Loose leads inside a servo joint's rear cover must not touch two spinning magnet rings, and the motor's power cores must stay apart from the 5 V leads. One light piece should see to both. It isn't loaded, but lives at about 90 C.

Millimetres, z from the module's rear face, angles from +x:

- Fixing: a metal face at z 21.5, looking to the rear, with M3 threads at radius 45, at 38° and 246°. It begins at radius 42; within it lies the brake, at z 23.5.
- Sockets of the motor and the brake: on the same side, at 357° and 275°, outside radius 34.8.
- Rings: 64.5 across, between z 10.4 and 20.4.
- Sensor board: a half ring centred on 135°, radii 23.5 to 48.5, from z 14.6 to 16.2. Its plugs hang behind it, outside radius 35.
- Cover, fitted last: floor at z 2.5, wall at radius 49, centre boss 43 across up to z 9.6.
- Power cores lie from about 251° through 300° to 33°, and the 5 V leads on the board's side. The power cores are 1.8 thick, the brake's among them 1.2, and the 5 V leads 1.

We need 600 a year, without a mould.

Thin walls, feet and fins in one piece, and no mould: that points to PA12 sintered from powder, with a year's lot nested in a few builds.

The guard is a cup with 1.2 mm walls, 66.6 inside, which leaves about 1 mm round the rings. Its floor, z 8.4 to 9.6, has a 44.5 hole that clears the cover's boss. On the board's side the cup is cut down to a low skirt ending at z 14, 0.6 behind the board. At 69 outside it stays within the plugs, and 0.3 within the sockets.

A skirt that ended at z 12.6 would leave 2 mm to the board, and a 5 V lead could slip through; at z 14 it leaves 0.6. The board's designer is asked to keep parts off the strip that lies over it, from radius 33 to 35. A rim level with the feet, at z 21.5, would leave 2 mm to the brake, and let a power core through. So the rest of the rim reaches z 23, which leaves 0.5. In front of the board the cup has no wall at all: round either end of the half ring, a 5 V lead could slip through the 5.3 mm between board and metal face, and touch the front ring. So from each end of the tall rim a 1.2 mm fin runs out to radius 48.2, 0.5 off the board's straight edge, from z 15 forward to z 21.5, and to z 23 within radius 41.5.

Two feet, 2 mm thick, reach out to the threads. Beside them stand two dividers, at 251° and 33°, which fence off the power cores. They run from near the boss out to radius 48.2, and back to z 3.2. That leaves 0.8 to the cover's wall and 0.7 to its floor: too little for a core to slip through, and enough for the cover to go on freely. At the boss they start at radius 22.25, flush with the floor's hole, which leaves 0.75; a start at 23.25 would leave 1.75, and a 5 V lead could slip through. In front, dividers that ended at z 21.5 would leave 2 mm to the brake, enough for a lead or a power core. So from the cup out to radius 41.5 they reach z 23, which leaves 0.5 to the brake and 0.5 to the metal round it.

CAD program (CadQuery, mm):

```python
"""Encoder guard. A cup over both magnet rings, which keeps the cables' slack off them; on the board's side it is only a skirt."""

import math
import cadquery as cq


def polar(radius, angle):
    return radius * math.cos(math.radians(angle)), radius * math.sin(math.radians(angle))


M3_CLEAR = 3.4
PILOT_Z = 21.5
BOARD_R = 48.5
BOARD_ANGLE = 135
DECK_R = 45
EAR_T = 2
EAR_W = 6
GUARD_D, GUARD_BORE, GUARD_HOLE, GUARD_Z, GUARD_T, GUARD_SKIRT_TOP = 69, 66.6, 44.5, 8.4, 1.2, 14
GUARD_RIM_TOP, RIM_TOP_R = 23, 41.5  # out to this radius, rim, fins and dividers reach close to the brake
FIN_Z, BOARD_GAP = 15, 0.5  # two fins along the board's straight edge keep leads from getting in front of it
GUARD_FEET, DIVIDERS, DIVIDER_R, DIVIDER_Z = (246, 38), (251, 33), 48.2, 3.2  # two dividers part the power cores from the 5 V leads
GUARD_SCREWS = [polar(DECK_R, a) for a in GUARD_FEET]


def level(z, angle=0):
    """Workplane at height z, with its x axis turned to the angle."""
    return cq.Workplane("XY", origin=(0, 0, z)).transformed(rotate=(0, 0, angle))


guard = level(GUARD_Z).circle(GUARD_D / 2).extrude(GUARD_RIM_TOP - GUARD_Z)

for angle in GUARD_FEET:  # feet
    guard = guard.union(
        level(PILOT_Z - EAR_T, angle)
        .center((GUARD_BORE / 2 + DECK_R) / 2, 0)
        .slot2D(DECK_R - GUARD_BORE / 2 + EAR_W, EAR_W)
        .extrude(EAR_T)
    )

for angle in DIVIDERS:
    guard = guard.union(
        level(DIVIDER_Z, angle)
        .moveTo(GUARD_HOLE / 2 - 1, 0)  # the floor's hole trims its end
        .rect(DIVIDER_R - GUARD_HOLE / 2 + 1, GUARD_T, centered=(False, True))
        .extrude(GUARD_RIM_TOP - DIVIDER_Z)
    )

guard = guard.union(  # both fins, as one strip that the bore parts
    level(FIN_Z, BOARD_ANGLE)
    .moveTo(-BOARD_GAP - GUARD_T, 0)
    .rect(GUARD_T, 2 * DIVIDER_R, centered=(False, True))
    .extrude(GUARD_RIM_TOP - FIN_Z)
)

guard = guard.cut(  # room of the metal face round the brake
    level(PILOT_Z).circle(DIVIDER_R + 1).circle(RIM_TOP_R).extrude(GUARD_RIM_TOP - PILOT_Z)
)

guard = (
    guard.copyWorkplane(level(GUARD_RIM_TOP))
    .pushPoints([(0, 0)])
    .cboreHole(GUARD_HOLE, GUARD_BORE, GUARD_RIM_TOP - GUARD_Z - GUARD_T)
)

guard = guard.cut(  # room of the board
    level(GUARD_SKIRT_TOP, BOARD_ANGLE)
    .moveTo(-BOARD_GAP, 0)
    .rect(BOARD_R, 2 * BOARD_R, centered=(False, True))
    .extrude(GUARD_RIM_TOP - GUARD_SKIRT_TOP)
)

guard = guard.copyWorkplane(level(PILOT_Z)).pushPoints(GUARD_SCREWS).hole(M3_CLEAR, EAR_T)

result = guard
```
